Each motor of a powered orthosis has a small relay board that slows the joint when the supply fails. The board carries 36 V, and this hood keeps fingers and clothing off it. Six are needed each year.

Heights count from the metal mounting face, positions from the board's centre:

- The board is 50 x 32 x 1.6 mm and lies on two 4 mm spacers at (±21, 0) mm, with a 3.2 mm hole over each. M3 threads in the mounting face lie under them.
- The board must be held down firmly; it has no fixing of its own.
- A relay, 29 x 12.7 mm, stands 15.7 mm above the board, centred at (0, -7.8) mm.
- A plug, 23.7 mm wide and 9.5 mm high above the board, leaves over the long edge at +y, and must be pulled without removing the hood.
- The available screws are M3 x 12.
- The leg shakes at each step, indoors.

The hood does two jobs: it covers the board, and its posts clamp it. I sinter it from PA12, an insulator, so that posts and thin walls come in one piece.

Outside it is 54 x 36 x 23.5 mm with 1.5 mm walls, which leaves 0.5 mm round the board and 0.7 mm above the relay.

Two 8.4 mm posts press on the board over its spacers. So that the clamping force goes there and not into the rim, the rim ends 0.3 mm above the mounting face.

A screw from the top would have to be over 23 mm long. Instead each post is counterbored 6 mm wide, down to a 2.9 mm floor. The M3 x 12 then passes floor, board and spacer, 8.5 mm in all, and has 3.5 mm left for the thread. The plastic floor creeps under the screw's head and the leg shakes, so both screws go in with medium thread lock.

The window in the long side is 24.7 mm wide and reaches 1 mm above the plug, so the plug can be pulled with the hood in place.

The model, in FreeCAD:

```python
"""Brake case. A hood whose posts hold the board down; the plug looks out through its side."""

import FreeCAD as App
import Part
from FreeCAD import Vector

CLEAR = {3: 3.4, 4: 4.5, 5: 5.5, 6: 6.6}    # ISO 273 medium
BRAKE_BOARD, BRAKE_SCREWS, BRAKE_SPACER = (50, 32, 1.6), [(-21, 0), (21, 0)], (3.2, 6, 4)
BRAKE_CASE, BRAKE_WALL, BRAKE_GAP, BRAKE_POST = (54, 36, 23.5), 1.5, 0.3, (8.4, 6, 2.9)     # post: outside, counterbore, floor
BRAKE_CONNECTOR = (23.7, 19, 9.5)


def outer(points, z=0):
    """Places on a face that looks outward."""
    return [Vector(x, y, z) for x, y in points]


def drill(shape, places, d, depth):
    return shape.cut([Part.makeCylinder(d / 2, depth, p - Vector(0, 0, depth)) for p in places])


def rounded_box(length, width, height, radius, z=0):
    """A box centred on the z axis, with its upright edges rounded."""
    box = Part.makeBox(length, width, height, Vector(-length / 2, -width / 2, z))
    upright = [e for e in box.Edges if abs(e.CenterOfMass.z - z - height / 2) < 1e-4]
    return box.makeFillet(radius, upright)


BRAKE_TOP = BRAKE_SPACER[2] + BRAKE_BOARD[2]

length, width, height = BRAKE_CASE
post_d, cbore_d, floor = BRAKE_POST

case = rounded_box(length, width, height - BRAKE_GAP, 4, BRAKE_GAP)
case = case.makeFillet(2, [e for e in case.Edges if e.CenterOfMass.z > height - 1e-4])
case = case.cut(rounded_box(length - 2 * BRAKE_WALL, width - 2 * BRAKE_WALL, height - BRAKE_WALL, 4 - BRAKE_WALL))

posts = [Part.makeCylinder(post_d / 2, height - BRAKE_TOP - 1, p) for p in outer(BRAKE_SCREWS, BRAKE_TOP)]
case = case.fuse(posts).removeSplitter()
case = drill(case, outer(BRAKE_SCREWS, height), CLEAR[3], height)
case = drill(case, outer(BRAKE_SCREWS, height), cbore_d, height - BRAKE_TOP - floor)

opening = BRAKE_CONNECTOR[0] + 1
case = case.cut(Part.makeBox(opening, 4 * BRAKE_WALL, BRAKE_TOP + BRAKE_CONNECTOR[2] + 1,
                             Vector(-opening / 2, width / 2 - 2 * BRAKE_WALL, 0)))

result = case.removeSplitter()
Part.show(result)
```
